Four of these carry the upper half of a wheeled reception robot, so we need 400 a year. They stand between two 5 mm steel plates. Measured from the floor, the lower plate's top is at 75 mm and the upper plate's underside at 337 mm. Each plate has one 6.6 mm hole per post, countersunk on its far face.

From the robot's middle, the posts stand 118 mm to each side and 146 mm ahead and behind. A battery carrier 216 mm wide passes between the rear two.

Less than 30 kg rests on the four. A visitor who leans on the screen adds 240 N to each front post and pulls each rear one with 115 N. A push on the screen puts up to 25 N sideways on each. Indoors, dry and out of sight.

The post is a spacer that must also hold in tension, so both ends need a thread and a square face. The plates set its length: 337 − 75 = 262 mm. All four must match, or the upper plate rocks, and sawing bright bar to a stop does that with no turning.

S235 bar of 16 mm is ample. About 315 N on 173 mm², with the thread's hole taken out, is 2 MPa. The sideways 25 N bends it with 25 × 131 = 3.3 N·m at each end, or 8 MPa. The diameter comes from the end faces: it leaves a ring 4.7 mm wide round the plate's hole, and 2 mm free on each side of the battery carrier.

Each end is tapped M6, 17 mm deep. A 16 mm countersunk screw through 5 mm of plate enters 11 mm and can't bottom. Zinc plating keeps off rust.

CAD program (build123d, mm):

```python
"""Deck post. Its axis is z, and z = 0 is its lower end, 75 above the floor."""

from build123d import *

WALL = 3  # of the hood, which lies on the upper plate
HOOD_TOP = 345
THREAD = {2.5: 5, 3: 9, 4: 12, 5: 16, 6: 17}  # depth of blind threads
CASTOR_H = 70
CHASSIS_T = 5
CHASSIS_TOP = CASTOR_H + CHASSIS_T
DECK_TOP = HOOD_TOP - WALL
DECK_T = 5
POST_D = 16
POST_H = DECK_TOP - DECK_T - CHASSIS_TOP
LOW, HIGH = (Align.CENTER, Align.CENTER, Align.MIN), (Align.CENTER, Align.CENTER, Align.MAX)
FLIP = Rot(180, 0, 0)


def drill(places, d, depth):
    """Holes down the z of each place, in the part being built."""
    with Locations(*places):
        Cylinder(d / 2, depth, align=HIGH, mode=Mode.SUBTRACT)


d = POST_D
length = POST_H
thread = 6

with BuildPart() as post:
    Cylinder(d / 2, length, align=LOW)
    drill([Pos(0, 0, length), FLIP], thread, THREAD[thread])

result = post.part
```
